On a glass lifter, an arm of 22 mm steel tube carries a rest for a coiled hose. This part joins the arm to the lifter's beam, a 25 mm steel tube.
- The arm stands square to the beam, in line with its axis, and its end is 16 mm from that axis.
- From there the arm rises 206 mm from the beam's axis, then runs 378 mm sideways.
- The coil weighs 2 kg and hangs 312 mm out. Arm and rest add about 1 kg.
- The beam turns from flat to upright, so the weight pulls in any direction.
- The fitter must be able to set the arm's swing and its place along the beam.
- A collar's face is 24.9 mm from the arm's axis on one side.
- Neither tube may be drilled; 100 pieces a year.

Two crossing tubes could have a clamp each, but one block with a slit for each tube does both. I mill it from 6061, 45 mm long, 35 wide and square to 28 mm below the beam's axis. At 22.5 mm from the arm's axis it clears the collar by 2.4 mm.

One bore of 25.1 mm takes the beam. Another of 22.1 comes down from the top, 44 mm deep, and ends at 16 mm, which leaves about 3.5 mm of metal over the beam. One 2 mm slit runs from the arm's end out through the top, the other from the beam's axis out through the bottom. The metal between them keeps the block in one piece, and is thin enough to bend as the jaws close.

With the beam upright, the weight twists the arm in its bore by about 8 Nm. At friction 0.15 that asks 8 / (0.15 × 0.022) = 2.4 kN of squeeze. Four M5 screws, two each side of the arm, give several times that. Their threads are in the far half, about 16 mm long, and their heads are sunk. Loosening them frees the arm's swing.

The weight also turns the clamp round the beam: 8 Nm from its reach and 6 Nm from its height make up to √(8² + 6²) = 10 Nm, which asks 10 / (0.15 × 0.025) = 2.7 kN of squeeze there. One common slit would not surely give it: all four screws pull beside the arm, and drawn tube varies by about ±0.08 mm. With a thick arm and a thin beam, the jaws would stop on the arm while the beam still had 0.16 mm of play. So the beam has its own slit and two more M5 x 30 screws, 20 mm below its axis and 16 mm each side of the arm's. Tightened to 5 Nm, they pull 2 × 5 / (0.2 × 0.005) = 10 kN. Bending the 5 mm walls in onto the thinnest beam takes about 3 kN of that, and the 7 kN left is well over the 2.7 needed. Loosening these two frees the place along the beam.

The part in OpenSCAD (millimetres):

```openscad
// Arm clamp. A tee clamp: the bent arm has a slit and four screws, and the beam tube a slit and two.

$fn = 96;
eps = 0.01;

SCREW = 5;
CLEAR = 5.5;
COUNTERBORE = 9.5;
LEAD_IN = 0.5;
CLAMP_PLAY = 0.1;
SLIT = 2;
TUBE_D = 25;
ROD_D = 22;
ARM_CLAMP = [45, 35, 60];
ARM_FOOT = 16;
ARM_BOTTOM = -28;
ARM_SCREWS = [for (x = [-16, 16], z = [-20, 26, 46]) [x, z]];  // the lowest pair grips the beam

long = ARM_CLAMP[0];
wide = ARM_CLAMP[1];
top = ARM_CLAMP[2];

module oblong(x0, x1, y0, y1, r) {
    offset(r) offset(delta = -r)
        translate([x0, y0]) square([x1 - x0, y1 - y0]);
}

module block(x0, x1, y0, y1, z0, z1) {
    translate([x0, y0, z0]) cube([x1 - x0, y1 - y0, z1 - z0]);
}

module drilled(d, depth) {
    translate([0, 0, -depth]) cylinder(d = d, h = depth + eps);
}

// A seat with a lead-in.
module bored(d, depth) {
    rotate_extrude()
        polygon([
            [0, -depth], [d / 2, -depth], [d / 2, -LEAD_IN],
            [d / 2 + LEAD_IN + eps, eps], [0, eps]
        ]);
}

// Counterbore, clearance up to the slit and thread beyond it, for a screw of that length.
module pinch_hole(width, length) {
    drilled(COUNTERBORE, width - length);
    drilled(CLEAR, width / 2);
    drilled(SCREW, width + eps);
}

module arm_clamp_outline() {
    oblong(-wide / 2, wide / 2, ARM_BOTTOM, top, 3);
}

difference() {
    rotate([90, 0, 90])
        linear_extrude(long, center = true) arm_clamp_outline();

    translate([long / 2, 0, 0]) rotate([0, 90, 0])
        bored(TUBE_D + CLAMP_PLAY, long + eps);
    translate([0, 0, top])
        bored(ROD_D + CLAMP_PLAY, top - ARM_FOOT);

    // a slit for each tube; the metal between them keeps the block whole
    block(-long, long, -SLIT / 2, SLIT / 2, ARM_FOOT, top + eps);
    block(-long, long, -SLIT / 2, SLIT / 2, ARM_BOTTOM - eps, 0);

    for (p = ARM_SCREWS)
        translate([p[0], -wide / 2, p[1]]) rotate([90, 0, 0])
            pinch_hole(wide, 30);
}
```
